- Job: link the rod of a counterbalance cylinder to the swinging lower arm of a robot.
- Datum: the machined face of the arm's aluminium boss. The boss has an 18 mm reamed through hole, 50 mm deep.
- Rod eye: bore 22 mm, 24 mm wide, centred 13 mm out from the face. It swings through 190° on the pin.
- Outer lever: aluminium, 20 mm thick, inner face 42 mm out, with a 20 mm bore in line. It is screwed to the arm after the pin is in.
- Pull: 1.7 kN at rest, 4.5 kN at most, across the pin.
- Workshop air with coolant mist.
- Must come out for a change of cylinder.
- 400 a year.

The pin is held at both ends, but I size it to survive on the boss alone. 4.5 kN at 13 mm gives 58.5 Nm, and on the 18 mm stub that is 102 MPa, which is low for 42CrMo4. The lever then relieves the aluminium bore.

All diameters share one axis, so it is turned from bar and blackened. An 18 mm stub goes 33 mm into the boss. The 22 mm journal is 26 mm long and gives the 24 mm eye 1 mm on either side. A 28 mm collar follows, and a 20 mm end passes through the lever and stands 2 mm proud.

The collar ends at 41.8 mm, 0.2 mm short of the lever. The lever therefore shuts the pin in, and it needs no thread or circlip. With the cylinder's pressure let off and the lever off, it pulls straight out, since its fits are sliding ones: 0.04 mm in boss and lever, 0.06 mm in the eye. A charged cylinder still pulls across the pin with 1.7 kN or more: that jams it, and the rod jerks away if the pin is driven out. So set the arm upright, secure it and let the pressure off before the lever is unscrewed.

The model, in build123d:

```python
"""Crank pin."""

import math
from functools import cache
from types import SimpleNamespace as Sizes
from typing import NamedTuple
from build123d import *

LEAD_IN = 0.5  # chamfer on seats and spigots
SLIP = 0.04  # a spigot under its seat
DRILL_POINT = math.tan(math.radians(20))
PITCH = {3: 0.5, 4: 0.7, 5: 0.8, 6: 1, 8: 1.25, 10: 1.5, 12: 1.75, 14: 1.5, 18: 1.5, 20: 1.5, 25: 1.5, 32: 1.5, 36: 1.5}
TAP_DRILL = {3: 2.5, 4: 3.3, 5: 4.2, 6: 5, 8: 6.8, 10: 8.5, 12: 10.2, 14: 12.5, 18: 16.5, 20: 18.5, 25: 23.5, 32: 30.5, 36: 34.5}
WAY = {"+X": Vector(1, 0, 0), "-X": Vector(-1, 0, 0), "+Y": Vector(0, 1, 0), "-Y": Vector(0, -1, 0), "+Z": Vector(0, 0, 1), "-Z": Vector(0, 0, -1)}
UPRIGHT = (Align.CENTER, Align.CENTER, Align.MIN)
CUT = Mode.SUBTRACT


def facing(side, at=(0, 0, 0)):
    """The plane through a point that looks toward that side."""
    return Plane(Vector(at), x_dir=WAY["+Y" if side[1] == "X" else "+X"], z_dir=WAY[side])


def outline(plane, corners):
    """A closed sketch through corners (x, y) or (x, y, fillet radius)."""
    with BuildSketch(plane) as sketch:
        Polygon(*[c[:2] for c in corners], align=None)
        for x, y, *radius in corners:
            if radius:
                fillet(sketch.vertices().sort_by_distance((x, y, 0))[0], radius[0])
    return sketch.sketch


def turned(corners, plane=Plane.XY, mode=Mode.ADD):
    """Revolves corners (radius, height) about the plane's normal."""
    revolve(outline(Plane(plane.origin, plane.x_dir, -plane.y_dir), corners), Axis(plane.origin, plane.z_dir), mode=mode)


def rod(diameter, start, end, plane=Plane.XY, mode=Mode.ADD):
    """A cylinder along the plane's normal."""
    with Locations(plane.offset(min(start, end)).location):
        Cylinder(diameter / 2, abs(end - start), align=UPRIGHT, mode=mode)


class Cut(NamedTuple):
    """A machined feature. kind: face, rim, pocket, seat, deep seat, spigot, sink, drill, countersunk, ream or tap; side: where the tool comes from;
    at: its mouths; span: the straight lengths of an oblong one; band: how wide the metal lies inside its edge (outside, on a spigot)."""

    name: str
    kind: str
    side: str
    at: list
    d: float
    depth: float
    span: tuple = (0, 0)
    band: float = 0
    point: float = DRILL_POINT

    @property
    def drilled(self):
        """Depth of the drill's full diameter."""
        return self.depth + {"tap": 3 * PITCH.get(self.d, 0), "ream": 0.6}.get(self.kind, 0)


def hole_profile(cut):
    r, deep = cut.d / 2, -cut.depth
    if cut.kind in ("drill", "tap", "ream"):
        core, step = (TAP_DRILL[cut.d] / 2, [(r, deep), (TAP_DRILL[cut.d] / 2, deep)]) if cut.kind == "tap" else (r, [])
        point = core * cut.point if core <= 12.5 else 0
        return [(0, 0), (r, 0), *step, (core, -cut.drilled), (0, -cut.drilled - point)]
    if cut.kind == "countersunk":
        return [(0, 0), (cut.band / 2, 0), (r, r - cut.band / 2), (r, deep), (0, deep)]
    if cut.kind == "seat":
        return [(0, 0), (r + LEAD_IN, 0), (r, -LEAD_IN), (r, deep), (0, deep)]
    if cut.kind == "spigot":
        return [(r - LEAD_IN, 0), (r + cut.band, 0), (r + cut.band, deep), (r, deep), (r, -LEAD_IN)]
    return [(0, 0), (r, 0), (r, deep), (0, deep)]


@cache
def cutter(kind, d, depth, span, band, point):
    with BuildPart() as tool:
        if any(span):
            with BuildSketch():
                if all(span):
                    RectangleRounded(span[0] + d, span[1] + d, d / 2)
                else:
                    SlotCenterToCenter(max(span), d, rotation=0 if span[0] else 90)
            extrude(amount=-depth)
        else:
            turned(hole_profile(Cut("", kind, "+Z", [], d, depth, span, band, point)))
    return tool.part


def machined(cuts):
    """Cuts each feature of the list from the piece that is being built."""
    add([cutter(c.kind, c.d, c.depth, c.span, c.band, c.point).solid().moved(facing(c.side, p).location) for c in cuts for p in c.at], mode=CUT)


class Turning(NamedTuple):
    """A turned shape along z: corners (radius, z) outside and inside, and grooves (diameter, from, to)."""

    outside: list
    inside: list = ()
    grooves: list = ()
    inside_grooves: list = ()


def steps(start, *runs, way=1, edge=LEAD_IN):
    """Corners of runs (diameter, end), with a chamfer at both ends; way: 1 outside, -1 inside."""
    corners, z = [], start
    for d, end in runs:
        corners, z = [*corners, (d / 2, z), (d / 2, end)], end
    (r0, z0), (r1, z1) = corners[0], corners[-1]
    return [(r0 - way * edge, z0), (r0, z0 + edge), *corners[1:-1], (r1, z1 - edge), (r1 - way * edge, z1)]


def lathed(shape):
    ends = [(0, shape.outside[0][1]), (0, shape.outside[-1][1])]
    turned([*shape.outside, *(shape.inside or ends)[::-1]])
    for d, start, end in shape.grooves:
        turned([(d / 2, start), (d, start), (d, end), (d / 2, end)], mode=CUT)
    for d, start, end in shape.inside_grooves:
        rod(d, start, end, mode=CUT)


BALANCER = Sizes(y=-150, distance=500, tilt=12, crank=150, pin=18, journal=22, head=32, collar=28, eye=70, eye_width=24, rod_eye=40, barrel=50, bore=40, rod=18, start=30, cap=6, end=322, gland=18, piston=18, port=301, bar=45)
LUG = Sizes(y=(-123, -93), boss=44, face=-137, corners=[(-92, 296), (-200, 384, 20), (-200, 449, 27), (-257, 449, 27), (-257, 400, 20), (-226, 372, 12), (-226, 332, 6), (-178, 296)],
            gusset=[(-120, 297), (-20, 297), (-70, 388, 12), (-210, 400), (-210, 360)], gusset_thick=9)
LEVER = Sizes(y=-179, thick=20, pin=20, bolts=[(-93, -26), (-82, -50)], corners=[(-64, -42, 4), (-86, -72, 6), (-166, -92, 14), (-198, -50, 14), (-172, 22, 16), (-146, 22, 10), (-116, -10, 10), (-84, -12, 6)])
JOURNAL_LENGTH = 2 * (LUG.face - BALANCER.y)
PIN_RUNS = (BALANCER.pin - SLIP, 0), (BALANCER.journal - 0.06, JOURNAL_LENGTH)
COLLAR_END = LUG.face - LEVER.y - 0.2  # the lever shuts the crank pin in by its collar
CRANK_PIN_SHAPE = Turning(steps(-33, *PIN_RUNS, (BALANCER.collar, COLLAR_END), (LEVER.pin - SLIP, LUG.face - LEVER.y + LEVER.thick + 2)))
shape = CRANK_PIN_SHAPE
cuts = ()

with BuildPart() as piece:
    lathed(shape)
    if cuts:
        machined(cuts)

result = piece.part
```
